A barber chair stands on a dished steel disc with a foot pump in its middle. The pump needs a cover that hides it and sheds water and hair. Heights are from the floor, radii from the pump's axis.

- The pump is 128 mm across up to a height of 238 mm. The cover goes on from above, before the pedal is fitted.
- It stands on the disc, whose top is 39 mm high at a radius of 200 mm and falls outward by about 1 in 12.
- The middle of the pedal's 15 mm cross-bar comes down to a height of 99 mm, 166 mm behind the axis, and must not touch.
- Up to a height of 240 mm, the leg rest swings round outside a radius of 270 mm.
- It carries no load but gets kicked by shoes, and meets dye and disinfectant.
- It is in plain sight.
- 1,200 a year.

The cover only has to stand, look tidy and survive kicks and wet floors, so I mould it in ABS with an even 3 mm wall. It is a bell, 400 mm across at the rim and about 201 mm high.

The radius grows all the way down, so the moulding leaves a simple tool in one pull. The steps near the foot stiffen the wide, flat part, and they stay low: about 71 mm high under the pedal's cross-bar, whose underside comes down to 91 mm.

At the top the wall turns inward to a 131 mm opening. That leaves 1.5 mm all round the pump, enough to slip over it while keeping the gap narrow, though short clippings and drips can still fall through. There the cover misses the brief, so a soft closed-cell foam strip, 3 mm thick and 10 mm high, must be stuck round the pump, flush with its top, before the cover goes on. The lip slides over it and squeezes it to 1.5 mm, and what lands on the pump's top stays there to be wiped off. The lip's top is at 240 mm, just above the pump's edge. The bottom rim ends at 39.3 mm, where it meets the sloping disc, and the cover's own weight keeps it there.

The model, in CadQuery:

```python
"""Shroud."""

import math

import cadquery as cq

SHROUD_T, SHROUD_FOOT = 3, 39.3
SHROUD = [(65.5, 240), (70.5, 240, 4.5), (78, 160, 200), (100, 102, 50), (145, 85, 7), (147, 74, 3), (182, 68, 30), (199.5, 54, 12), (200, SHROUD_FOOT)]


def path(corners, offset=0):
    """Points of the rounded polyline, moved to its right by offset: start, (arc start, middle, end) per corner, end."""
    points = [cq.Vector(*c[:2]) for c in corners]
    runs = [(b - a).normalized() for a, b in zip(points, points[1:])]

    def shifted(point, along):
        return (point.x + offset * along.y, point.y - offset * along.x)

    result = [shifted(points[0], runs[0])]
    for corner, point, u, v in zip(corners[1:-1], points[1:-1], runs, runs[1:]):
        radius = corner[2]
        half = u.getAngle(v) / 2
        setback = radius * math.tan(half)
        middle = point + (v - u).normalized() * (radius / math.cos(half) - radius)
        result += [
            shifted(point - u * setback, u),
            shifted(middle, (u + v).normalized()),
            shifted(point + v * setback, v),
        ]
    return result + [shifted(points[-1], runs[-1])]


def trace(sketch, points):
    for i in range(1, len(points) - 1, 3):
        sketch = sketch.lineTo(*points[i]).threePointArc(points[i + 1], points[i + 2])
    return sketch.lineTo(*points[-1])


def wall(corners, thickness):
    outer = path(corners)
    inner = path(corners, thickness)[::-1]
    sketch = trace(cq.Workplane("XZ").moveTo(*outer[0]), outer)
    return trace(sketch.lineTo(*inner[0]), inner).close()


section = wall(SHROUD, SHROUD_T)

result = section.revolve(360, (0, 0, 0), (0, 1, 0))
```
